An air-hose reel hangs beside a square post on a trolley. This piece joins the two. Dimensions are from the reel's axis, which is horizontal and square to the post's front face.

- Post: upright, 40 mm square tube with a 4 mm wall, its centreline 105 mm to the left, seen from behind.
- Reel: a flat face with four M8 threads, 12 mm deep, on a 76 mm circle; the first lies 1° above the horizontal, on the side away from the post.
- A hose swivel with a 27 mm hexagon leaves the reel backwards on the axis and must be reachable.
- Reel and hose weigh 14.4 kg, with their middle 105 mm in front of the reel's face.
- 20 a year, indoors.

The reel's weight hangs in front of its face, so it twists whatever carries it: 141 N × 105 mm = 14.8 N m. A flat plate is enough for that. I take 8 mm S355, laser-cut and welded to the post, then painted with it.

The plate laps the whole 40 mm width of the post's front and is up to 124 mm high there, which gives long welds against the twist. It narrows to 108 mm at the reel, where large corner radii follow the bolt circle.

Four 9 mm holes take the M8 screws. A 42 mm hole in the middle passes the swivel's hexagon, which measures 31 mm over its corners, and leaves 12.5 mm of plate to the screw holes. Beside the post there is a window of 25 × 64 mm. The two strips above and below it, 22 mm high at the least, are the plate's weakest place.

The model, in FreeCAD:

```python
"""Reel arm."""

import math
import FreeCAD as App
import Part
from FreeCAD import Vector

Y = Vector(0, 1, 0)
CLEAR = {4: 4.5, 5: 5.5, 6: 6.6, 8: 9, 10: 11, 12: 13.5, 16: 17.5}  # ISO 273 medium


def ring(diameter, count, start=0):
    """Points evenly spaced on a circle."""
    return [polar(diameter / 2, start + k * 360 / count) for k in range(count)]


def polar(radius, angle):
    return (radius * math.cos(math.radians(angle)), radius * math.sin(math.radians(angle)))


REEL_X = -80
REEL_PCD = 76
REEL_ARM_T = 8
REEL_GUIDE_ANGLE = 44
POST = (-185, -445)
POST_SIZE = 40


def block(xs, ys, zs, radius):
    """A block between the given limits, with the edges along Y rounded."""
    (x0, x1), (y0, y1), (z0, z1) = sorted(xs), sorted(ys), sorted(zs)
    shape = Part.makeBox(x1 - x0, y1 - y0, z1 - z0, Vector(x0, y0, z0))
    middle = (y0 + y1) / 2
    return shape.makeFillet(radius, [e for e in shape.Edges if abs(e.CenterOfMass.y - middle) < 1e-4])


def both(half):
    return (-half, half)


def upright(points, t):
    """A plate in the XZ plane, centred on y = 0; a third number rounds that corner."""
    corners = [Vector(point[0], -t / 2, point[1]) for point in points]
    plate = Part.Face(Part.makePolygon(corners + corners[:1])).extrude(Y * t)
    for point in points:
        if len(point) > 2:
            middle = Vector(point[0], 0, point[1])
            edges = [e for e in plate.Edges if e.CenterOfMass.distanceToPoint(middle) < 1e-4]
            plate = plate.makeFillet(point[2], edges)
    return plate


def pierce(points, d, t):
    """Holes through an upright plate."""
    return [Part.makeCylinder(d / 2, t, Vector(x, -t / 2, z), Y) for x, z in points]


REEL_BOLTS = ring(REEL_PCD, 4, start=45 - REEL_GUIDE_ANGLE)

root = POST[0] - REEL_X - POST_SIZE / 2
arm = upright([(root, -62, 4), (-60, -54), (54, -54, 45), (54, 54, 45), (-60, 54), (root, 62, 4)], REEL_ARM_T)
arm = arm.cut(pierce(REEL_BOLTS, CLEAR[8], REEL_ARM_T))
arm = arm.cut(pierce([(0, 0)], 42, REEL_ARM_T))
arm = arm.cut(block((root + 48, -52), both(REEL_ARM_T), both(32), 8))

result = arm
Part.show(result)
```
